Each motor phase needs a metal contact from the plug to the winding's circuit board. It will be embedded in the plastic of a socket. The datum is the socket's floor, at the middle of the blade.

- The plug's spring takes a blade 2.4 wide and 0.8 thick; the tip stands 5.2 above the floor.
- The plastic below the floor must hold it against the plug's push and pull.
- The board stands upright in front: 1.6 thick, rear face 5.3 ahead of the datum, with a 1.8 hole at 7.3 below the floor for soldering.
- Its neighbours are 4.2 away, side by side on their flat faces.
- It carries 5.3 A all the time and 16.6 A at peak.
- Three go in each motor, so 90,000 a year.

Blade, leg and tail lie in one plane, so the contact is blanked flat from 0.8 mm brass and needs no bend. C260 blanks cleanly, conducts well enough, and is tinned for plug and solder.

The blade is 2.4 wide with a tapered tip to find the plug's spring. Under the floor it narrows to a 1.2 mm leg. That leaves a ledge 0.8 mm down, which bears on the plastic when the plug is pushed on. A shoulder 0.8 mm proud on the other edge hooks under the plastic when it is pulled off.

At 7.3 mm below the floor the leg turns forward into a tail 1.2 by 0.8, which has a diagonal of 1.44 and enters the 1.8 hole. It reaches 7.1 mm forward, 0.2 mm through the board. The leg's 0.96 mm² carries 5.3 A at 5.5 A/mm². Corners below the floor are R0.3, for the punch.

The part in CadQuery (millimetres):

```python
"""Phase contact. Shoulder, anchor and leg lie in the socket's plastic, which takes the plug's push and pull; the tail goes to the board"""

import cadquery as cq

STACK_Z = 22
ROTOR_SHEET, ROTOR_SHEETS = 0.5, 94
STACK = ROTOR_SHEET * ROTOR_SHEETS
STACK_MID = STACK_Z + STACK / 2
PUNCH_R = 0.3
BOBBIN_L = 58
SOCKET_Z = 81.4
SOCKET_FLOOR = 31.3
CONTACT_T, BLADE_W, TAIL_W, TAIL_H, PHASE_TIP = 0.8, 2.4, 1.2, 24, 36.5
ANCHOR = 0.8
TAIL_PROUD = 0.2
LINK_BOARD_Z = STACK_MID + BOBBIN_L / 2


def blade(tip):
    """From the rear edge over the point to the anchor in the socket's floor. X runs to the rear, away from the board, Y up from that floor; Z = 0 is one flat face, not the middle of the thickness."""
    half, top = BLADE_W / 2, tip - SOCKET_FLOOR
    return [(half, top - half), (half / 2, top), (-half / 2, top), (-half, top - half), (-half, -ANCHOR), (-half - ANCHOR, -ANCHOR)]


half, end = BLADE_W / 2, LINK_BOARD_Z - TAIL_PROUD - SOCKET_Z
upper, lower = (TAIL_H - SOCKET_FLOOR + side * TAIL_W / 2 for side in (1, -1))
outline = [*blade(PHASE_TIP), (-half - ANCHOR, -ANCHOR - TAIL_W), (-half, -ANCHOR - TAIL_W), (-half, upper), (end, upper), (end, lower),
           (TAIL_W - half, lower), (TAIL_W - half, -ANCHOR), (half, -ANCHOR)]
strip = (
    cq.Workplane("XY")
    .polyline(outline)
    .close()
    .extrude(CONTACT_T)
    .edges("|Z")
    .filter(lambda edge: edge.Center().y < 0)
    .fillet(PUNCH_R)
)

result = strip
```
